Under a piezo focuser we need a plate that closes it from below and anchors its preload spring.

Datum: the lower near corner of the flexure's moving end, z = 0 at the flexure's underside. The flexure covers x 0 to 53, y 0 to 16.

- Only the fixed end, x 43 to 53, may be touched. It has M3 threads at x 48, y 4 and 12.
- The moving end, and the objective's holder in front of it (y -8 to 0), hang 0.5 mm above z = 0 and move ±0.05 mm.
- An M3 screw comes down at (17, 8) to z -5.5 and pulls up with 48 N.
- A hex key must reach an M3 set screw in the flexure from below, at (37, 8).
- A sheet cover stands with its inner face at y 17. Its M3 screws enter along y at x 9 and 28, z -3.

The wafer passes at z -27. Clean room, 20 ±1 °C; 20 a year.

The spring decides the strength. It pulls up with 48 N, 26 mm from the edge of the fixed end, so the plate works as a cantilever: 48 x 26 = 1,250 N·mm on a section of 25 x 6² / 6 = 150 mm³, or 8 MPa. The free end rises about 0.02 mm, and the moving parts hang 0.5 mm above it.

The plate is 53 x 25 x 6 mm, milled from 6061-T6 and anodised. It reaches 8 mm forward to close the space under the objective's holder. At the back it runs 1 mm past the flexure, so the cover bolts flat against its edge and stays off the moving column.

The cover's M3 threads run into that edge, and 6 mm of thickness leaves 1.5 mm above and below them. The spring's screw gets 5.5 mm of thread. The two screws into the fixed end have their heads sunk 3.2 mm from below. A plain 3.4 mm hole lets the key through to the set screw.

The part in FreeCAD (millimetres):

```python
"""Focuser sole."""

import FreeCAD as App
import Part
from FreeCAD import Vector

UP = Vector(0, 0, 1)
DOWN = Vector(0, 0, -1)
NEAR = Vector(0, -1, 0)

METRIC = {3: (0.5, 3.4, 6.2, 5.5, 2.5), 4: (0.7, 4.5, 8.2, 7, 3), 5: (0.8, 5.5, 10, 8.5, 4),
          6: (1, 6.6, 11, 10, 5), 8: (1.25, 9, 14, 13, 6)}
FLEX_L = 53
FLEX_T = 16
COLUMN = 10
SOLE_T = 6
LINK_Z = (0.5, 3.5)
FACE_T = 8
COVER_GAP = 1
FOCUS_STACK_X = 37
FOCUS_SPRING_SEAT = Vector(17, FLEX_T / 2, LINK_Z[1])
SOLE_HOLES = [Vector(FLEX_L - COLUMN / 2, y, -SOLE_T) for y in (4, 12)]
COVER_HOLES = [Vector(x, FLEX_T + COVER_GAP, -SOLE_T / 2) for x in (9, 28)]
FOCUS_SEAT = [Vector(FOCUS_STACK_X, FLEX_T / 2, -SOLE_T)]


def holes(mouths, into, d, depth):
    """Cylinders to cut, running from their mouths into the piece."""
    return [Part.makeCylinder(d / 2, depth, mouth, into) for mouth in mouths]


def screw_holes(mouths, into, m, depth, head=0):
    """Clearance holes, counterbored so deep for the head."""
    cuts = holes(mouths, into, METRIC[m][1], depth)
    if head:
        cuts += holes(mouths, into, METRIC[m][2], head)
    return cuts


sole = Part.makeBox(FLEX_L, FACE_T + FLEX_T + COVER_GAP, SOLE_T, Vector(0, -FACE_T, -SOLE_T))
sole = sole.makeChamfer(1, [e for e in sole.Edges if e.BoundBox.ZLength > SOLE_T / 2])

cuts = screw_holes(SOLE_HOLES, UP, 3, SOLE_T, 3.2)
cuts += holes(COVER_HOLES, NEAR, 3, 8)
cuts += screw_holes(FOCUS_SEAT, UP, 3, SOLE_T)  # for the key to the flexure's set screw
cuts += holes([FOCUS_SPRING_SEAT], DOWN, 3, LINK_Z[1] + SOLE_T)
for tool in cuts:
    sole = sole.cut(tool)

result = sole.removeSplitter()
Part.show(result)
```
